Datum: the floor's top face, on the kiosk's centre line.

- Job: the lower wall between a transformer and a low-voltage switchboard.
- It stands between two posts whose faces are 1840 apart, and closes the space between them down to the floor. Another panel continues the wall from 1200 up.
- Four flat bars, 30 x 5, pass through level at height 895, at 80 pitch about the centre. Bare bars need 8 mm of air to steel.
- Two insulating cleats grip the bars and cover 420 x 140 about their middle. Their four M8 bolts stand at 380 x 100.
- The switchboard stands on the floor and is steadied by M8 bolts at 570 each side, at heights 237 and 1037. Its bolting face must be flat.
- Indoors, -45 to +40 °C.
- 150 a year.

This is a large, lightly loaded wall, so it is 2 mm DC01 sheet, laser cut and folded. A flat sheet of 1837 x 1200 would drum and warp when welded. Four 25 mm flanges stiffen it and give the welds an edge along posts and floor. They all point away from the switchboard, which leaves its bolting face flat. The corners are relieved so that the four folds don't collide.

The panel is 1837 wide. At 1840, exactly the distance between the posts, it would have no play to go in. The 3 less leaves 1.5 each side for the weld and sealant to close.

One window of 340 x 90 passes all four bars. It leaves 35 beside the outer bars and 42.5 above and below, far more than the 8 needed, and the cleats still cover its edges.

The eight bolt holes are 9 mm for M8. They are cut in the same laser program as the window, so bars and switchboard line up without drilling at assembly.

The model, in FreeCAD:

```python
"""LV partition.

The origin is the middle of its flat face, 600 above the floor; Z is up, and +Y points to the transformer.
FLOOR, TANK_Z, LV_BAR_Z and BOARD_BOLT_Z count from the kiosk's underside, 63 below the floor's top face.
"""

import FreeCAD as App
import Part
from FreeCAD import Vector
import math

WIDTH = 1960
SKIN, PLATE = 2, 3
BASE_H = 60
POST_D = 60
END_OPEN = WIDTH - 2 * POST_D
POST_GAP = 1.5  # play at each post, closed by weld and sealant
FLANGE = 25
FLOOR = BASE_H + PLATE
RAIL_H = 80
LOWER_H = 1200
BAR_T = 5
SKID_H = 40
TANK_Z = BASE_H + RAIL_H + SKID_H
TANK_H = 680
GASKET_STOP = 4
COVER_T = 6
BUSH_SEAT = 3
COVER_Z = TANK_H + GASKET_STOP
COVER_TOP = COVER_Z + COVER_T
LV_BUSH_H = 60
STEM_D = 12
STEM_CAP_H = 12
BOARD_BOLT_Y = 570
BOARD_BOLT_Z = (300, 1100, 1750)
LV_WINDOW = (340, 90)
BAR_CLEAT_BOLTS = (380, 100)
HEX = {5: (8, 3.5, 4.7), 6: (10, 4, 5.2), 8: (13, 5.3, 6.8), 10: (16, 6.4, 8.4), 12: (18, 7.5, 10.8), 16: (24, 10, 14.8), 20: (30, 12.5, 10)}  # flats, head, nut
CLEAR = {4: 4.5, 5: 5.5, 6: 6.6, 8: 9, 10: 11, 12: 13.5, 16: 17.5}
THROUGH = 4000
SIDES = (-1, 1)


def span(size, middle=0):
    return middle - size / 2, middle + size / 2


def corners(a, b, about=(0, 0)):
    return [(about[0] + i * a / 2, about[1] + j * b / 2) for i in SIDES for j in SIDES]


STEM_STACK = BUSH_SEAT + STEM_CAP_H + HEX[STEM_D][2]
LV_BAR_Z = TANK_Z + COVER_TOP + LV_BUSH_H + STEM_STACK + BAR_T / 2


def drill(shape, d, spots):
    """Holes along Y through all, at (x, z) spots."""
    return shape.cut([Part.makeCylinder(d / 2, 2 * THROUGH, Vector(x, -THROUGH, z), Vector(0, 1, 0)) for x, z in spots])


def block(xs, ys, zs):
    return Part.makeBox(*(abs(b - a) for a, b in (xs, ys, zs)), Vector(min(xs), min(ys), min(zs)))


def trough(width, depth, t, length):
    """A folded channel along Z whose back lies on XZ; the inside radius is one thickness."""
    w, bend = width / 2, 2 * t
    z = -length / 2

    def line(a, b):
        return Part.LineSegment(Vector(*a, z), Vector(*b, z)).toShape()

    def arc(a, b, side, r):
        k = r * math.sqrt(0.5)
        mid = Vector(side * (w - bend + k), bend - k, z)
        return Part.Arc(Vector(*a, z), mid, Vector(*b, z)).toShape()

    section = Part.Wire([
        line((-w, depth), (-w, bend)),
        arc((-w, bend), (-w + bend, 0), -1, bend),
        line((-w + bend, 0), (w - bend, 0)),
        arc((w - bend, 0), (w, bend), 1, bend),
        line((w, bend), (w, depth)),
        line((w, depth), (w - t, depth)),
        line((w - t, depth), (w - t, bend)),
        arc((w - t, bend), (w - bend, t), 1, t),
        line((w - bend, t), (-w + bend, t)),
        arc((-w + bend, t), (-w + t, bend), -1, t),
        line((-w + t, bend), (-w + t, depth)),
        line((-w + t, depth), (-w, depth)),
    ])
    return Part.Face(section).extrude(Vector(0, 0, length))


def tray(width, height, depth=FLANGE, t=SKIN):
    """A panel with its face on XZ and four flanges toward +Y, relieved at the corners."""
    bend, corner_gap = 2 * t, 0.3
    upright = trough(width, depth, t, height - 2 * bend)
    level = trough(height, depth, t, width - 2 * bend).rotated(Vector(0, 0, 0), Vector(0, 1, 0), 90)
    flanges = []
    for s in SIDES:
        flanges.append(block((s * width / 2, s * (width / 2 - t)), (bend + t, depth), span(height - 2 * (t + corner_gap))))
        flanges.append(block(span(width - 2 * (t + corner_gap)), (bend + t, depth), (s * height / 2, s * (height / 2 - t))))
    return upright.multiFuse([level] + flanges).removeSplitter()


def make_lv_partition():
    part = tray(END_OPEN - 2 * POST_GAP, LOWER_H)
    middle = FLOOR + LOWER_H / 2
    part = part.cut(block(span(LV_WINDOW[0]), (-THROUGH, THROUGH), span(LV_WINDOW[1], LV_BAR_Z - middle)))
    part = drill(part, CLEAR[8], corners(*BAR_CLEAT_BOLTS, (0, LV_BAR_Z - middle)))
    part = drill(part, CLEAR[8], [(s * BOARD_BOLT_Y, z - middle) for s in SIDES for z in BOARD_BOLT_Z[:2]])
    return part


result = make_lv_partition()
Part.show(result)
```
